The turning half of a drone motor needs its carrier: it holds the magnet ring and drives the rotor hub. 240 a year.

Datum: top face of the fixed bearing tower (76 across), on the axis, z up, in mm. A 40 shaft passes through, with a 50 head that seats at z = 16; a 48 collar supports from below at z = 1. The hub also sits at z = 16, on a solid foot 100 across, with six M8 screws on an 80 circle at 43, 77, 163, 197, 283 and 317°.

The magnet ring is 258 outside, its top at z = -13, and 24 or 32 long. The windings, which stand still, reach z = -9. Carrier and magnet ring turn inside a cup of 268.4 bore, whose rim is at z = 0.

Loads are 1,270 N upward thrust and 200 N m peak torque, at up to 1,000 rpm. Cooling air must escape upward. Eight M6 screws on a 140 circle below must be reachable with a key. Rain falls on it.

Magnets, shaft and hub must run true to each other, so I turn the bell from one 6061 billet, then mill its openings and anodise it.

The boss is 100 mm across and 15 mm thick, filling the space between collar and shaft head, which clamp it. Six M8 threads take the hub. Six 16 mm holes between them save weight, yet stay 3.5 mm clear of the head's seat. The boss runs 1 mm above the tower and, with the hub seated over its holes, roofs the upper bearing against rain.

From there a shallow cone falls to a 262 mm rim, 3.2 mm inside the cup. Eight spokes, 9 mm wide, leave windows for air and for the key: at the 140 mm circle each is about 46 mm wide. The spokes thin outward, as their bending does.

The skirt is 2 mm thick and holds the magnets by adhesive. At 200 N m the bond carries 1,550 N over about 19,500 mm², or 0.08 MPa.

The model, in CadQuery:

```python
"""Bell. The spoked cone that carries magnets and hub; its boss runs close over the tower and roofs the upper bearing.
z = 0 lies 44 below the brief's datum, the tower's top face."""

import math
import cadquery as cq

BOTH = (-1, 1)


def sin(degrees):
    return math.sin(math.radians(degrees))


def cos(degrees):
    return math.cos(math.radians(degrees))


POD_H = 88
SHAFT_D = 40
TOWER_TOP = 44
STATOR_TOP = 30
YOKE_D, BELL_D, BELL_TOP, BELL_BOSS, BELL_UNDER, BELL_FOOT, SPOKES = 258, 262, 60, 100, 41, 6, 8
HUB_PCD = 80
HUB_SCREW_SPREAD = 17
BOSS_HOLE, BOSS_HOLE_R, BOSS_HOLE_SPREAD = 16, 36.5, 15  # they lighten the bell under the hub


def ring_of(count, radius, first=0):
    return [(radius * cos(first + 360 * k / count), radius * sin(first + 360 * k / count)) for k in range(count)]


def turned(profile):
    """A profile of r, z points, revolved about z."""
    return cq.Workplane("XZ").polyline(profile).close().revolve(360, (0, 0, 0), (0, 1, 0))


def sector_window(inner, outer, spoke, corner, height):
    """The opening between two straight spokes, centred on +x."""
    a = 180 / SPOKES - math.degrees(math.asin(spoke / 2 / inner))
    b = 180 / SPOKES - math.degrees(math.asin(spoke / 2 / outer))
    return (
        cq.Workplane("XY")
        .moveTo(inner * cos(a), -inner * sin(a))
        .lineTo(outer * cos(b), -outer * sin(b))
        .threePointArc((outer, 0), (outer * cos(b), outer * sin(b)))
        .lineTo(inner * cos(a), inner * sin(a))
        .threePointArc((inner, 0), (inner * cos(a), -inner * sin(a)))
        .close()
        .extrude(height)
        .edges("|Z")
        .fillet(corner)
    )


def bell_profile():
    """From the bore's top over the cone, down the skirt and back inside."""
    r, rim, seat, foot = SHAFT_D / 2 + 0.01, BELL_D / 2, YOKE_D / 2 + 0.03, BELL_FOOT
    return [(r + 1, BELL_TOP), (BELL_BOSS / 2, BELL_TOP), (rim, POD_H / 2), (rim, foot), (seat + 0.5, foot), (seat, foot + 0.5), (seat, STATOR_TOP + 1), (seat - 1.5, STATOR_TOP + 1),
            (seat - 1.5, BELL_UNDER), (BELL_BOSS / 2, TOWER_TOP + 1), (r + 0.5, TOWER_TOP + 1), (r, TOWER_TOP + 1.5), (r, BELL_TOP - 1)]


def hub_screws():
    return [spot for way in BOTH for spot in ring_of(3, HUB_PCD / 2, 60 + way * HUB_SCREW_SPREAD)]


def boss_holes():
    return [spot for way in BOTH for spot in ring_of(3, BOSS_HOLE_R, way * BOSS_HOLE_SPREAD)]


def bell_window():
    window = sector_window(BELL_BOSS / 2 + 1, BELL_D / 2 - 8, 9, 8, BELL_TOP - BELL_UNDER)
    return window.translate((0, 0, BELL_UNDER))


bell = turned(bell_profile())
window = bell_window()
for k in range(SPOKES):
    bell = bell.cut(window.rotate((0, 0, 0), (0, 0, 1), 360 * k / SPOKES))

bell = (
    bell.faces(">Z")
    .workplane(origin=(0, 0, BELL_TOP))
    .pushPoints(hub_screws())
    .hole(8)
    .pushPoints(boss_holes())
    .hole(BOSS_HOLE)
)

result = bell
```
